Background: in a survey drone the fuel tank stands on a floor between two side walls, and the payload hangs from a plate bonded under that floor.

Requirements, with x aft of the firewall and y from the centreline:
- The walls are 4 mm thick, inner faces at y ±100, with slots for 24 mm tabs at x 380, 520, 640 and 760.
- A bulkhead ends at x 341 and a tank stop begins at x 779.
- The tank is 430 x 190 mm, centred on x 560, and weighs 8.5 kg full. Two 20 mm straps go round tank and floor at x 450 and 686.
- The payload plate, 130 x 180 mm, is centred on x 535. Its four nuts, at x 485 and 585, y ±50, have 15 mm flanges and stand 2.2 mm above it. They must not touch the tank.
- Payload 10 kg; manoeuvres to 4 g.
- Petrol spills and damp are possible.
- 150 a year.

Tank and payload together are 18.5 kg, or 726 N at 4 g. Eight tabs carry it, four in each wall, but not evenly: the payload hangs 15 mm behind the pair at x 520, which takes seven eighths of its 392 N and some 100 N from the tank. That is 222 N a tab, and on 24 x 4 mm about 2.3 MPa in shear. Birch plywood bears some 2 to 3 MPa between its plies, so the tabs alone would be marginal. But the floor's edges are glued to the walls as well, and over the 130 mm beside the payload plate the same 222 N is only 0.4 MPa. So 4 mm plywood is enough, laser-cut, and sealed against fuel except on its glue faces.

The thickness also hides the nuts. Each sits in a 16 mm hole, and its top stays 1.8 mm below the tank.

The straps have to drop straight down the tank's sides, so the floor's edges are notched 22 mm wide and 5 mm deep, back to y ±95. Four windows of 100 x 56 mm save weight ahead of and behind the payload plate. Between them the floor is solid but for the nut holes, which leaves the plate its glue area. The length of 437.8 mm gives 0.1 mm of play at each end.

The part in CadQuery (millimetres):

```python
"""Tank floor."""

import cadquery as cq

PLAY = 0.1  # at each end of the floor
PLY = 4
THICK_PLY = 6
FLANGE_NUTS = {3: (4.6, 8, 0.8, 4.2), 5: (8, 15, 1.2, 6.8)}  # knurled, pressed into plywood: height, flange, its thickness, barrel
TANK_FRAMES = (335, 590)
SIDE_Y = 102
TAB = 24
TANK_FLOOR_TABS = (380, 520, 640, 760)
TANK_STOP = 779
PAYLOAD_X = 535
PAYLOAD_BOLTS = [(PAYLOAD_X + x, y) for x in (-50, 50) for y in (-50, 50)]
TANK = (430, 190, 136)
TANK_X = 560
TANK_STRAPS = (450, 686)
STRAP = (20, 1.2)

floor = cq.Workplane("XY", origin=(TANK_X, 0, 0)).box(
    TANK_STOP - TANK_FRAMES[0] - THICK_PLY - 2 * PLAY, 2 * SIDE_Y - PLY, PLY
)
tabs = (
    cq.Workplane("XY")
    .pushPoints([(x, 0) for x in TANK_FLOOR_TABS])
    .box(TAB, 2 * SIDE_Y + PLY, PLY)
)
straps = (
    cq.Workplane("XY")
    .pushPoints([(x, side * (TANK[1] / 2 + 10)) for x in TANK_STRAPS for side in (1, -1)])
    .box(STRAP[0] + 2, 20, PLY)
)
windows = (
    cq.Workplane("XY", origin=(PAYLOAD_X, 0, 0))
    .rarray(250, 84, 2, 2)
    .box(100, 56, PLY)
    .edges("|Z")
    .fillet(16)
)
bolts = (
    cq.Workplane("XY")
    .pushPoints(PAYLOAD_BOLTS)
    .cylinder(PLY, FLANGE_NUTS[5][1] / 2 + 0.5)
)

result = floor.union(tabs).cut(straps).cut(windows).cut(bolts)
```
